Under the panorama joint of a tripod head, something must keep a brass gear wheel from lifting off its anodised aluminium bearing ring, with end play set to 0.05 mm at assembly. Take the ring's lower bearing face as zero. It is the ceiling of a recess 37 mm across and 2.7 mm deep, with a 20 mm bore in the middle. The wheel's hub comes down through that bore, ends 0.25 mm above the face, and has an M12 x 1 thread that is open from below and 7.5 mm long. A camera tips the joint with 4.5 N m, which pulls at the part's rim with about 143 N. The part turns with the wheel. Quantity: 1,000 a year.

End play that is set by hand suggests a screw with a wide flange, which is turned until the wheel just runs free and is then secured with thread lock. Brass C360 turns easily and slides on the anodised ring.

The flange is 30 mm across and 2.5 mm thick, so it stays inside the recess. Two 3 mm holes, 11 mm off the axis, take a pin spanner. The M12 x 1 thread has 5 mm of length in the hub, after a 2 mm relief that lets the flange come right up to the ring.

That relief is 10.6 mm outside and 7 mm inside. With 143 N at 15 mm radius it bends with 2.1 N m, which is about 23 MPa, and tension adds 3. The flange is weaker: beside the relief, 9.7 mm in from the rim, the same pull bends it with 1.4 N m. The relief holds it on only 10.6 mm of width, which makes about 126 MPa. Soft C360 yields at about 125 MPa, so the bar must be half hard, as it is usually sold: that yields at about 300 MPa and carries both.

The part in FreeCAD (millimetres):

```python
"""Retainer. Screws into the gear wheel's hub and sets its end play on the bearing ring.
z = 0 is the flange's upper face, 0.05 mm below the brief's zero."""

import FreeCAD as App
import Part
from FreeCAD import Vector

RETAINER_D, RETAINER_T, RETAINER_M, RETAINER_L, RETAINER_BORE_D, RETAINER_PINS_R = 30, 2.5, 12, 7, 7, 11
CHAMFER = 0.7

flange = Part.makeCylinder(RETAINER_D / 2, RETAINER_T, Vector(0, 0, -RETAINER_T))
neck = Part.makeCylinder((RETAINER_M - 1.4) / 2, 2)
thread = Part.makeCylinder(RETAINER_M / 2, RETAINER_L - 2 - CHAMFER, Vector(0, 0, 2))
tip = Part.makeCone(RETAINER_M / 2, RETAINER_M / 2 - CHAMFER, CHAMFER, Vector(0, 0, RETAINER_L - CHAMFER))
retainer = flange.multiFuse([neck, thread, tip]).removeSplitter()

bore = Part.makeCylinder(RETAINER_BORE_D / 2, RETAINER_T + RETAINER_L + 2, Vector(0, 0, -RETAINER_T - 1))
retainer = retainer.cut(bore)
for s in (-1, 1):
    pin_hole = Part.makeCylinder(3 / 2, RETAINER_T + 2, Vector(s * RETAINER_PINS_R, 0, -RETAINER_T - 1))
    retainer = retainer.cut(pin_hole)

result = retainer
Part.show(result)
```
